A former for the coil ends of a small servo stator, one at each end, 100,000 a year. Heights count from the stack's coated end face.

- Stack: bore 20.6, twelve coated teeth 2.9 wide, coated slot floors 15.5 from the axis. Three 1.1 mm holes at radius 16.05 (30, 150 and 270 degrees) are free for locating.
- Coils: wound in place on each tooth between radii 11.55 and 15.5. Their ends build up 1.2 mm at the inside and 2.25 mm at the outside.
- Terminals: at one end only, 24 pins of 0.5 x 4.4 mm, two per tooth at radius 11, 2.6 apart. The winder wraps wire on them.
- A ring-shaped board, 32 outside and 0.8 thick, rests over the coils on that end and is soldered to the pins.
- Bracket: a 34.4 mm room with bosses of radius 2.3 at (±9.5, ±16).
- Winding at about 105 °C, on a 320 V link; potted afterwards.

The coil ends need a floor, two walls and something to hold the pins, all in one insulating piece. I mould it in PBT-GF30 V0, and use the same part at both ends, so one mould serves; the front one's pin holes stay empty.

The floor is 0.8 mm thick. The outer ring stands 3.5 high, which clears the highest coil end (0.8 + 2.25) by 0.45 and gives the board its seat. Inner cheeks, 2.2 high and 4.2 wide, stop the turns from sliding into the bore.

Each cheek has two blind holes, 0.52 across and 1.7 deep, for the pins. That leaves 0.5 mm of plastic under them. The holes are 0.02 wider than the pins and don't grip them, so the pins are glued in before winding.

Three tapered pegs, 1.4 long, drop into the stack's holes. The outside is 33.7 mm across, with notches of radius 2.5 that clear the bracket's bosses by 0.2. A flat on one edge keeps the gate's vestige off the bracket.

The model, in CadQuery:

```python
"""End insulator."""

from math import cos, radians, sin, tan
import cadquery as cq

SCREW_X, SCREW_Y = 9.5, 16
CORE_DRAFT = 3
SCREW_BOSS_R = 2.25
BOSS_CLEAR = 0.25
SLOTS = 12
BORE_D, TOOTH_W, SLOT_MOUTH = 20.6, 2.5, 1.6
SLOT_TOP, SLOT_FLOOR, SLOT_CORNER = 11.15, 15.7, 0.35  # along a tooth
COAT_T = 0.2
FORMER_T, FORMER_H, FORMER_R, FORMER_GATE_Y = 0.8, 3.5, 16.85, 16.5
FORMER_CHEEK_H, FORMER_TIP_W = 2.2, 4.2
PEG_D = 1
PEG_H = 1.4
PEG_R = 16.05
PEG_ANGLE = 30
COIL_FROM = 11.55
COIL_TO = SLOT_FLOOR - COAT_T
TERMINAL_R = 11
TERMINAL_PITCH = 2.6
TERMINAL_D = 0.5
TERMINAL_GRIP = 1.7
TERMINAL_SEAT = TERMINAL_D + 0.02
MOULD_DRAFT = 0.6
SCREWS = [(sx * SCREW_X, sy * SCREW_Y) for sy in (1, -1) for sx in (1, -1)]


def polar(radius, angle):
    return radius * cos(radians(angle)), radius * sin(radians(angle))


def slope(angle):
    return tan(radians(angle))


def around(radius, first, count):
    return [polar(radius, first + k * 360 / count) for k in range(count)]


def turned(x, y, angle):
    c, s = polar(1, angle)
    return x * c - y * s, x * s + y * c


PEGS = around(PEG_R, PEG_ANGLE, 3)
TERMINALS = [turned(TERMINAL_R, side * TERMINAL_PITCH / 2, k * 360 / SLOTS) for k in range(SLOTS) for side in (-1, 1)]


def beside_tooth(along, across):
    """A point of the slot that lies on +X, measured from the tooth below it."""
    return turned(along, across, -180 / SLOTS)


def slot_cutter(inset=0):
    """The slot as punched, or with an inset as coated."""
    half, mouth, top, side, floor = radians(180 / SLOTS), SLOT_MOUTH / 2 - inset, SLOT_TOP + inset, TOOTH_W / 2 + inset, SLOT_FLOOR - inset
    lower = [(BORE_D / 2 - 1, -mouth), beside_tooth(top, (top * sin(half) - mouth) / cos(half)), beside_tooth(top, side), beside_tooth(floor, side)]
    return (
        cq.Workplane("XY")
        .polyline([*lower, (floor / cos(half), 0), *((x, -y) for x, y in reversed(lower))])
        .close()
        .extrude(FORMER_T)
        .edges("|Z")
        .filter(lambda e: e.Center().x > BORE_D / 2)
        .fillet(SLOT_CORNER - inset)
        .val()
    )


def notches(z, height, taper=0):
    """Cutters that clear the bosses in the brackets"""
    return (
        cq.Workplane("XY", origin=(0, 0, z))
        .pushPoints(SCREWS)
        .circle(SCREW_BOSS_R + BOSS_CLEAR)
        .extrude(height, taper=taper)
    )


slot = slot_cutter(COAT_T)
slots = (
    cq.Workplane("XY")
    .polarArray(0, 180 / SLOTS, 360, SLOTS)
    .eachpoint(lambda loc: slot.moved(loc))
)
base = cq.Workplane("XY").circle(FORMER_R).extrude(FORMER_T).cut(notches(0, FORMER_T)).cut(slots)

# Outer ring and inner cheeks hold the coil ends
ring_h = FORMER_H - FORMER_T
coil_space = (
    cq.Sketch()
    .regularPolygon(COIL_TO / cos(radians(180 / SLOTS)), SLOTS, 180 / SLOTS)
    .vertices()
    .fillet(SLOT_CORNER - COAT_T)
)
ring = (
    cq.Workplane("XY", origin=(0, 0, FORMER_T))
    .circle(FORMER_R)
    .extrude(ring_h, taper=MOULD_DRAFT)
    .cut(notches(FORMER_T, ring_h, -MOULD_DRAFT))
    .cut(
        cq.Workplane("XY", origin=(0, 0, FORMER_T))
        .placeSketch(coil_space)
        .extrude(ring_h, taper=-MOULD_DRAFT)
    )
)
cheek_l = COIL_FROM - BORE_D / 2 + 1
cheeks = (
    cq.Workplane("XY")
    .polarArray(COIL_FROM - cheek_l / 2, 0, 360, SLOTS)
    .rect(cheek_l, FORMER_TIP_W)
    .extrude(FORMER_CHEEK_H)
)
part = (
    base.union(cheeks)
    .cut(cq.Workplane("XY").circle(BORE_D / 2).extrude(FORMER_H))
    .union(ring)
)

# A flat keeps the gate's vestige off the bracket
part = part.cut(
    cq.Workplane("XY", origin=(0, FORMER_GATE_Y, 0))
    .box(2 * FORMER_R, 1, FORMER_H + 1, centered=(True, False, False))
)

# Holes for the terminal pins, and tapered pegs that locate it on the stack
part = part.cut(
    cq.Workplane("XY", origin=(0, 0, FORMER_CHEEK_H))
    .pushPoints(TERMINALS)
    .circle(TERMINAL_SEAT / 2)
    .extrude(-TERMINAL_GRIP)
)
peg = cq.Solid.makeCone(PEG_D / 2 - PEG_H * slope(CORE_DRAFT), PEG_D / 2, PEG_H, cq.Vector(0, 0, -PEG_H))
part = part.union(cq.Workplane("XY").pushPoints(PEGS).eachpoint(lambda loc: peg.moved(loc)))

result = part
```
